A tracked carrier has two heavy units on top, a tool platform and an engine bed. Each sits on the upper edges of two chassis plates and is held down by four lugs under its floor. The platform is taken off every winter.

- The unit's floor is steel plate, flat underneath. The engine bed has an opening whose edge passes 0.5 mm from the inner face of one lug.
- Chassis plate: 15 mm thick, with a 17 mm hole whose centre is 40 mm below that floor.
- The lug stands inside the plate, with a 1.5 mm shim between them.
- An M16 × 35 bolt goes in from outside. Its inner end can't be reached with a spanner.
- Worst load, with the tool at full reach: about 5 kN up or down on one lug.
- Outdoor use; 160 a year.

Since nobody can hold a nut inside, the lug itself has to be the nut. I make it 20 mm thick and tap it M16. After 15 mm of plate and the 1.5 mm shim, 18.5 mm of the bolt is left, so it nearly fills the thread without standing out.

The load is modest: 5 kN on the bolt's 157 mm² is 32 MPa in shear. The shape therefore follows the weld and the thread. The foot is 60 mm wide where it is welded to the floor, and the lower end is a 26 mm radius round the hole, leaving 18 mm of steel beside the thread.

The fillet weld runs along the inner face and both ends. The outer face gets none: it is 1.5 mm from the chassis plate, and a bead there would land on the plate's edge and keep the unit from sitting down. At the bed's opening the inner fillet stops where the floor does; the rest of the weld holds that lug, which the tool doesn't load.

It is S355 plate, laser-cut and then tapped. It is symmetrical, so one piece does for all eight places.

The model, in CadQuery:

```python
"""Lock lug."""

import math
import cadquery as cq

LOCK_W = 60
LOCK_T = 20
LOCK_DROP = 40
LOCK_R = 26

# where the straight flanks run tangent into the round end
angle = math.atan2(LOCK_DROP, LOCK_W / 2) - math.acos(LOCK_R / math.hypot(LOCK_W / 2, LOCK_DROP))
tx, ty = LOCK_R * math.cos(angle), LOCK_R * math.sin(angle)

result = (
    cq.Workplane("XY")
    .moveTo(-tx, ty)
    .threePointArc((0, -LOCK_R), (tx, ty))
    .lineTo(LOCK_W / 2, LOCK_DROP)
    .lineTo(-LOCK_W / 2, LOCK_DROP)
    .close()
    .moveTo(0, 0)
    .circle(16 / 2)
    .extrude(LOCK_T)
)
```
